- Datum: the end face of a 130 × 50 mm hollow profile; x from mid-width, y from its front.
- This cap closes the profile's vacuum chamber, brings in 6 bar air and lets the exhaust out.
- Profile: M4 × 20 screws at x ±61, y 8.5 and 41.5; dowel holes at x ±59, y 3.5; O-ring, 1.5 mm cord, along x ±55 from y 2.2 to 38.5, then x ±34.5 to y 47.8.
- Ejector block on the inner face: M3 screws x ±40, y 29.5; dowels x ±41, y 18; air feed x 0, y 24.5, O-ring 14 × 1.5.
- Two cartridges enter from outside at x ±23.5, y 21.5: thread M22, head Ø28 × 3.
- Outside: felt pads 38 × 31 × 6 at x ±28, y 20.5; a flush cover 111 × 36 × 1.52 with M3 screws at x ±51.5.
- Ports: G1/4 for air; two G1/8 in the back, into the chamber.
- 500 a year.

The cap is a stack of pockets and ports from three sides, so at 500 a year it is milled from 6061-T6 in three set-ups and anodised black.

At 17 mm thick it holds everything in layers. From outside come the 1.52 mm cover recess, a 5.2 mm pocket that squeezes the 6 mm felt, and a plenum down to 5.5 mm from the inner face. The cartridge seats go to 2.5 mm, so a 3 mm head ends level with the plenum floor; they narrow the felt's 2 mm ledge to 0.2 mm locally.

The block's M3 heads stand in the plenum, which is at exhaust pressure, so each screw passes through its own O-ring seat. All O-ring recesses are 1.2 mm deep and squeeze the 1.5 mm cord by a fifth.

The G1/8 ports sit at mid-thickness, 54 mm apart. A 3.4 mm hole from the inner face meets each near its foot, at y 39.6, above the ejector block.

The model, in CadQuery:

```python
"""Supply cap. The blank cap with the inlet, the exhaust and the vacuum ports."""

import math
import cadquery as cq

M3 = (3, 0.5, 2.5)
G18 = (9.728, 0.907, 8.8)  # ISO 228 G1/8
G14 = (13.157, 1.337, 11.8)  # ISO 228 G1/4
M3_CLEAR, M4_CLEAR = 3.4, 4.5
DRILL_ANGLE = 140
LEAD_IN, BREAK = 0.5, 0.3
CORD, GLAND_DEPTH, GLAND_W = 1.5, 1.2, 2  # all O-rings are squeezed by a fifth
WIDTH = 130
HEIGHT = 50
FRONT_R = 1
BACK_R = 3
SIDE_DEPTH = 8.5
WALL = 3
SLOT_X = 46
SLOT_INNER = 20
SLOT_DEPTH = 10
CAVITY_X = WIDTH / 2 - SIDE_DEPTH - WALL
CAVITY_Y = HEIGHT - SLOT_DEPTH - WALL
BAY_X = SLOT_X - SLOT_INNER / 2 - WALL
CAP_T, CAP_CHAMFER = 17, 0.5
SCREW_X, SCREW_SPAN, NOTCH_W, NOTCH_DEPTH = 61, 33, 8, 5
M3_TAP_DEPTH = 8
M3_DRILL_DEPTH = 10
SEAL_EDGE, SEAL_R = 2.2, 4  # the O-ring's groove from the front and the back, and its bends
DOWEL_SEAT = 5
DOWEL_SLIP_D = 3.2
DOWEL_SLIP_DEPTH = 3.5
DOWEL_SEAT_D, DOWEL_DRILL_D, DOWEL_DRILL_DEPTH = 2.98, 2.8, 7
CAP_DOWEL_X, CAP_DOWEL_Y = 59, 3.5  # on a cap that is turned over they strike solid metal
PORTS, PORT_PITCH, PORT_TAP_DEPTH, PORT_DRILL_DEPTH = 2, 54, 10.8, 12.2  # ISO 1179-1 G1/8, 8.5 of full thread
LINK_D, LINK_Y = M3_CLEAR, 39.6  # from the foot of each G1/8 port into the vacuum chamber
HOLDER_CLEAR, HOLDER_SEAT_D, HOLDER_SEAT_Z = 22.5, 28.6, 2.5
PAD_X, PAD_Y, PAD_L, PAD_W = 28, 20.5, 38, 31
PAD_ROOM = 5.2
PAD_LEDGE = 2
PLENUM_Z, POCKET_R = 5.5, 4
SHEET_T = 1.52  # 16 gauge
COVER_L = 111
COVER_W = 36
COVER_PLAY = 0.3
COVER_SCREW_X = 51.5
EJECTOR_Y, JET_X = 21.5, 23.5
FEED_Y = 3
EJECTOR_SCREW_X, EJECTOR_SCREW_Y, EJECTOR_DOWEL_X, EJECTOR_DOWEL_Y = 40, 8, 41, -3.5  # they fit one way up only
FEED_RING_D = 14
SCREW_RING_D = 4
INLET_Y = EJECTOR_Y + FEED_Y
CAP_SCREWS = [(s * SCREW_X, (HEIGHT + t * SCREW_SPAN) / 2) for s in (-1, 1) for t in (-1, 1)]
NOTCHES = [(x + math.copysign(NOTCH_W / 2, x), y) for x, y in CAP_SCREWS]
CAP_DOWELS = [(s * CAP_DOWEL_X, CAP_DOWEL_Y) for s in (-1, 1)]
PORT_X = [(i - (PORTS - 1) / 2) * PORT_PITCH for i in range(PORTS)]
JETS = [(s * JET_X, 0) for s in (-1, 1)]
EJECTOR_SCREWS = [(s * EJECTOR_SCREW_X, EJECTOR_SCREW_Y) for s in (-1, 1)]
EJECTOR_DOWELS = [(s * EJECTOR_DOWEL_X, EJECTOR_DOWEL_Y) for s in (-1, 1)]
PADS = [(s * PAD_X, PAD_Y) for s in (-1, 1)]
COVER_SCREWS = [(s * COVER_SCREW_X, 0) for s in (-1, 1)]

top = cq.Workplane("XY", origin=(0, 0, CAP_T))
recess = cq.Workplane("XY", origin=(0, 0, CAP_T - SHEET_T))
plenum = cq.Workplane("XY", origin=(0, 0, PLENUM_Z))
bottom = cq.Workplane("YX")
back = cq.Workplane("ZX", origin=(0, HEIGHT, 0))


def tan(degrees):
    return math.tan(math.radians(degrees))


def on_cap(points, y0=EJECTOR_Y):
    """Places of the ejector, or of the cover, as the supply cap has them."""
    return [(x, y + y0) for x, y in points]


def seal_block(out):
    """The block inside the line that a cap's O-ring follows along the middle of the profile's walls, or one so far outside it."""
    side, shelf, bay = CAVITY_X + WALL / 2 + out, CAVITY_Y + WALL / 2 + out, BAY_X + WALL / 2 + out
    half = [(side, SEAL_EDGE - out), (side, shelf), (bay, shelf), (bay, HEIGHT - SEAL_EDGE + out)]
    inner_corners = cq.selectors.BoxSelector((-bay - 1, shelf - 1, 0), (bay + 1, shelf + 1, GLAND_DEPTH))
    return (
        cq.Workplane("XY")
        .polyline(half + [(-x, y) for x, y in reversed(half)])
        .close()
        .extrude(GLAND_DEPTH)
        .edges(inner_corners)
        .fillet(SEAL_R - out)
        .edges("|Z and (>X or <X or >Y)")
        .fillet(SEAL_R + out)
    )


def rounded_rect(length, width):
    return cq.Sketch().rect(length, width).vertices().fillet(POCKET_R)


def bore(*steps, mouth=0, point=False):
    """A hole down from z = 0 in steps (diameter, depth), with a chamfer at its mouth or the drill's point at its end."""
    outline, z = [(0, 0)] + [(steps[0][0] / 2 + mouth, 0)] * bool(mouth), mouth
    for d, depth in steps:
        outline += [(d / 2, -z), (d / 2, -depth)]
        z = depth
    outline.append((0, -z - point * steps[-1][0] / 2 / tan(DRILL_ANGLE / 2)))
    return cq.Workplane("XZ").polyline(outline).close().revolve(360, (0, 0, 0), (0, 1, 0))


def sink(hole, plane, points):
    """The hole at each point of a face's plane, to be cut."""
    return plane.pushPoints(points).eachpoint(lambda loc: hole.val().moved(loc), True)


def underside(points):
    """Places (x, y) as the face that looks toward -z has them."""
    return [(y, x) for x, y in points]


def m3_hole():
    return bore((M3[0], M3_TAP_DEPTH), (M3[2], M3_DRILL_DEPTH), point=True)


def dowel_seat():
    return bore((DOWEL_SEAT_D, DOWEL_SEAT), (DOWEL_DRILL_D, DOWEL_DRILL_DEPTH), mouth=BREAK, point=True)


def dowel_slip():
    return bore((DOWEL_SLIP_D, DOWEL_SLIP_DEPTH), mouth=BREAK, point=True)


def make_blank_cap():
    """z = 0 is the face toward the profile."""
    return (
        cq.Workplane("XY")
        .box(WIDTH, HEIGHT, CAP_T, centered=(True, False, False))
        .edges("|Z and <Y")
        .fillet(FRONT_R)
        .edges("|Z and >Y")
        .fillet(BACK_R)
        .faces(">Z")
        .edges()
        .chamfer(CAP_CHAMFER)
        # The screw heads lie in notches that are open to the sides
        .copyWorkplane(top)
        .pushPoints(NOTCHES)
        .slot2D(2 * NOTCH_W, NOTCH_W)
        .cutBlind(-NOTCH_DEPTH)
        .copyWorkplane(top)
        .pushPoints(CAP_SCREWS)
        .hole(M4_CLEAR)
        .cut(sink(dowel_seat(), bottom, underside(CAP_DOWELS)))
        # Groove for the O-ring round the vacuum chamber
        .cut(seal_block(GLAND_W / 2).cut(seal_block(-GLAND_W / 2)))
    )


cap = (
    make_blank_cap()
    # Recess for the exhaust cover; behind each of its grilles the seat of a felt pad, and a plenum
    .copyWorkplane(top)
    .pushPoints([(0, PAD_Y)])
    .placeSketch(rounded_rect(COVER_L + 2 * COVER_PLAY, COVER_W + 2 * COVER_PLAY))
    .cutBlind(-SHEET_T)
    .copyWorkplane(recess)
    .pushPoints(PADS)
    .placeSketch(rounded_rect(PAD_L, PAD_W))
    .cutBlind(-PAD_ROOM)
    .copyWorkplane(plenum)
    .pushPoints(PADS)
    .placeSketch(rounded_rect(PAD_L - 2 * PAD_LEDGE, PAD_W - 2 * PAD_LEDGE))
    .cutBlind(CAP_T - PLENUM_Z)
    # The cartridges go in from outside, and seal under their heads
    .copyWorkplane(top)
    .pushPoints(on_cap(JETS))
    .cboreHole(HOLDER_CLEAR, HOLDER_SEAT_D, CAP_T - HOLDER_SEAT_Z)
    # Air inlet, ISO 1179-1 G1/4, tapped through to the O-ring of the feed
    .cut(sink(bore((G14[0], CAP_T), mouth=LEAD_IN), recess, [(0, INLET_Y)]))
    .copyWorkplane(bottom)
    .pushPoints(underside([(0, INLET_Y)]))
    .hole(FEED_RING_D + 2 * CORD, GLAND_DEPTH)
    # Fixings of the ejector, each screw inside an O-ring, and of the cover
    .copyWorkplane(bottom)
    .pushPoints(underside(on_cap(EJECTOR_SCREWS)))
    .cboreHole(M3_CLEAR, SCREW_RING_D + 2 * CORD, GLAND_DEPTH, PLENUM_Z)
    .cut(sink(dowel_slip(), bottom, underside(on_cap(EJECTOR_DOWELS))))
    .cut(sink(m3_hole(), recess, on_cap(COVER_SCREWS, PAD_Y)))
    # Vacuum ports in the back, ISO 1179-1 G1/8
    .cut(sink(bore((G18[0], PORT_TAP_DEPTH), (G18[2], PORT_DRILL_DEPTH), mouth=BREAK), back, [(CAP_T / 2, x) for x in PORT_X]))
    .cut(sink(bore((LINK_D, CAP_T / 2), point=True), bottom, underside([(x, LINK_Y) for x in PORT_X])))
)

result = cap
```
